- Inboard half of a two-piece 12 inch wheel for a tubeless 22 x 7 tyre, round a hub motor.
- Datum: the motor's flat mounting face; distances run inboard.
- Motor: 268 across from 3 to 75, pilot 94.
- The outer half lies against this one's outboard side. Shared screws: twelve M6 on 210, six M8 on 110.
- An O-ring 272 x 5 seals the split. It lies in the groove between both halves' bends, 9 in radius outside, under a band with a 280.6 bore.
- Bead: seat 304 across with a 5 degree taper, hump at most 304.8 across, flange at 102.
- Valve with an 8.3 hole; its stem lies inside the rim and must pass the motor, its nut lies on the tyre's side. The bead has to slide over the nut and seal beyond it.
- 0.7 bar in use, 2.5 when seating the tyre. Kerbs: 2.8 kN.
- Mud and stones. 80 a year.

This is a thin round shell with a flat web, at 80 a year. Spinning makes it from one 6061 disc over a mandrel, soft, and it is solution-treated and aged afterwards. That asks for one thickness throughout and rounded bends; I take 4 mm. Between hump and lip the inside is 3 mm narrower across than at the hump, which would lock a solid mandrel in, so the mandrel comes apart in segments.

The motor sets the bore. At 274 across it clears the 268 shell by 3 all round. Seating pressure then presses the barrel with only 0.25 x 141 / 4 = 9 MPa, but it also pushes the flange sideways and bends the web. That, kerbs and stones set the thickness.

From the well the wall rises at about 10 degrees over 67 mm to the hump. This long slope gives room for the valve halfway up, and the bead can slide over it to its tapered seat.

The web has a 94.5 hole for the pilot and clearance holes for both screw circles. The lip's edges get a 0.3 chamfer, because hands hold it there.

CAD program (FreeCAD, mm):

```python
"""Inner rim."""

import math
import FreeCAD as App
import Part
from FreeCAD import Vector

CLEAR = {3: 3.4, 4: 4.5, 5: 5.5, 6: 6.6, 8: 9}
EDGE_BREAK = 0.3  # on the lip's cut edges
RIM_T = 4  # bears the 2.5 bar that seat the beads; the tyres run at 0.7
RIM_SPLIT = 30
BEAD_R = 152  # 12 inch bead seat, 6 inches between the flanges
BEAD_HALF = 76
BEAD_SLOPE = math.tan(math.radians(5))  # the seat's taper
HUMP = (18.5, 6)  # keeps the bead on its seat: its foot from the flange's outer face, away from the tyre; long
HUMP_H = (2.7, 1.7)  # of the outer and the inner half, before rounding; a 12 inch rim to ISO 4000-2 has at most 304.8 over its hump
SHOULDER = (33, 92)  # where the well ends, from that same face, of the outer and the inner half; the inner slope is long, so that the bead passes over the valve's nut
WELL_R = 137
PILOT_D = 94
RIM_HOLE_D = PILOT_D + 0.5
RIM_SCREWS = (12, 210, 0)  # count, circle, first angle; two to each wheel bolt, so the wheel seats in all six places
WHEEL_BOLTS = (6, 110, 90)
VALVE_D = 8.3


def around(count, circle, first):
    return [(circle / 2 * math.cos(a), circle / 2 * math.sin(a)) for a in (math.radians(first + 360 * k / count) for k in range(count))]


def outline(points):
    """A face through (u, v) or (u, v, corner radius), with u along x and v along z."""
    corners = [Vector(p[0], 0, p[1]) for p in points]
    arcs, ends = [], []
    for i, (p, corner) in enumerate(zip(points, corners)):
        if len(p) < 3:
            arcs.append(None)
            ends.append((corner, corner))
            continue
        radius = p[2]
        back = (corners[i - 1] - corner).normalize()
        ahead = (corners[(i + 1) % len(corners)] - corner).normalize()
        half_angle = back.getAngle(ahead) / 2
        reach = radius / math.tan(half_angle)
        start, end = corner + back * reach, corner + ahead * reach
        middle = corner + (back + ahead).normalize() * (radius / math.sin(half_angle) - radius)
        arcs.append(Part.Arc(start, middle, end).toShape())
        ends.append((start, end))
    edges = []
    for i, arc in enumerate(arcs):
        if arc:
            edges.append(arc)
        edges.append(Part.LineSegment(ends[i][1], ends[(i + 1) % len(ends)][0]).toShape())
    return Part.Face(Part.Wire(edges))


def faces_of(line, thickness):
    """Both faces of a sheet that lies to the right of a line through (u, v) or (u, v, inside radius)."""
    ways = [Vector(b[0] - a[0], b[1] - a[1], 0).normalize() for a, b in zip(line, line[1:])]
    near, far = [], []
    for p, a, b in zip(line, ways[:1] + ways, ways + ways[-1:]):
        shift = Vector(a.y + b.y, -a.x - b.x, 0) * (thickness / (1 + a.dot(b)))
        left = a.cross(b).z > 0
        near.append((*p[:2], *(r + thickness * (not left) for r in p[2:])))
        far.append((p[0] + shift.x, p[1] + shift.y, *(r + thickness * left for r in p[2:])))
    return near, far


def folded(line, thickness):
    near, far = faces_of(line, thickness)
    return outline(near + far[::-1])


def rim_line(depth, shoulder, high):
    """The face of a rim half that looks away from the tyre, from its middle over well, hump and seat to its lip."""
    seat = lambda below: BEAD_R - RIM_T - (below - RIM_T) * BEAD_SLOPE
    foot, long = HUMP
    return [(RIM_HOLE_D / 2, 0), (WELL_R, 0, 5), (WELL_R, depth - shoulder, RIM_T), (seat(foot) + high, depth - foot - long, RIM_T), (seat(foot), depth - foot, RIM_T), (seat(0), depth, RIM_T),
            (BEAD_R + 9, depth + 0.5, RIM_T), (BEAD_R + 12.7, depth + 4.2)]


INNER_RIM = rim_line(BEAD_HALF + RIM_SPLIT, SHOULDER[1], HUMP_H[1])
VALVE_WAY = Vector(0, INNER_RIM[2][1] - INNER_RIM[3][1], INNER_RIM[3][0] - INNER_RIM[2][0]).normalize()  # out of the inner half's shoulder
VALVE_AT = (Vector(0, *INNER_RIM[2][:2]) + Vector(0, *INNER_RIM[3][:2])) * 0.5


def rim_half(line):
    half = folded(line, RIM_T).revolve(Vector(0, 0, 0), Vector(0, 0, 1), 360)
    rings = [e for e in half.Edges if isinstance(e.Curve, Part.Circle) and e.isClosed()]
    top = max(rings, key=lambda e: e.Curve.Center.z)
    widest = max(rings, key=lambda e: e.Curve.Radius)
    half = half.makeChamfer(EDGE_BREAK, [top, widest])  # the lip's two edges
    holes = [Part.makeCylinder(CLEAR[6] / 2, RIM_T, Vector(x, y, -RIM_T)) for x, y in around(*RIM_SCREWS)]
    holes += [Part.makeCylinder(CLEAR[8] / 2, RIM_T, Vector(x, y, -RIM_T)) for x, y in around(*WHEEL_BOLTS)]
    return half.cut(holes)


half = rim_half(INNER_RIM)
half = half.cut(Part.makeCylinder(VALVE_D / 2, RIM_T + 2, VALVE_AT + VALVE_WAY, VALVE_WAY * -1))

result = half
Part.show(result)
```
